- Job: one of two supports that carry the electronics box of a delivery robot on four rubber mounts.
- It spans two steel chassis sides with inner faces 344 mm apart, and is fixed to them for good.
- Two mounts, 25 mm across, stand on its top face, 133 mm either side of the middle. Each has an M6 socket 10 mm deep, facing down.
- The screws, M6 x 12, go in from below after the box has been slid into place.
- Load: the box weighs about 12 kg; with 3 g knocks, 90 N on each mount.
- Splashed with road water if the belly pan leaks.
- Quantity: 40 a year.

A flat bar does this job without any forming. I take 30 x 6 mm S235, sawn to 344 mm so that it fits between the chassis sides and can be welded at both ends.

The 30 mm width gives the 25 mm mount a full seat. The 6 mm thickness leaves 6 mm of the M6 x 12 screw in the rubber mount's socket, without reaching its bottom. Strength is no issue: 90 N at 39 mm from the end gives 3.5 N m, and 3.5 N m / 140 mm³, beside the screw hole, is 25 MPa, even if the welded ends carried no moment.

Two plain holes of 6.6 mm, 266 mm apart, let the screws find their sockets after welding has moved things slightly. The bar is powder coated with the frame.

The model, in FreeCAD:

```python
"""Mount bearer."""

import FreeCAD as App
import Part
from FreeCAD import Vector

PLATE = 3
ARM_T = 8
CLEAR = {3: 3.4, 4: 4.5, 5: 5.5, 6: 6.6, 8: 9, 10: 11, 12: 12.5}
SIDES = (-1, 1)
TUB_Y = 175
BEARER_W = 30
BEARER_T = 6
BEARER_L = 2 * (TUB_Y - PLATE)
MOUNTS = (380, 266)


def pair(dx, dy=0):
    return [(s * dx / 2, s * dy / 2) for s in SIDES]


d = CLEAR[6]
pitch = MOUNTS[1]

bearer = Part.makeBox(BEARER_W, BEARER_L, BEARER_T, Vector(-BEARER_W / 2, -BEARER_L / 2, -BEARER_T))
holes = [Part.makeCylinder(d / 2, 2 * (ARM_T + 1), Vector(x, y, -ARM_T - 1)) for x, y in pair(0, pitch)]

result = bearer.cut(holes)
Part.show(result)
```
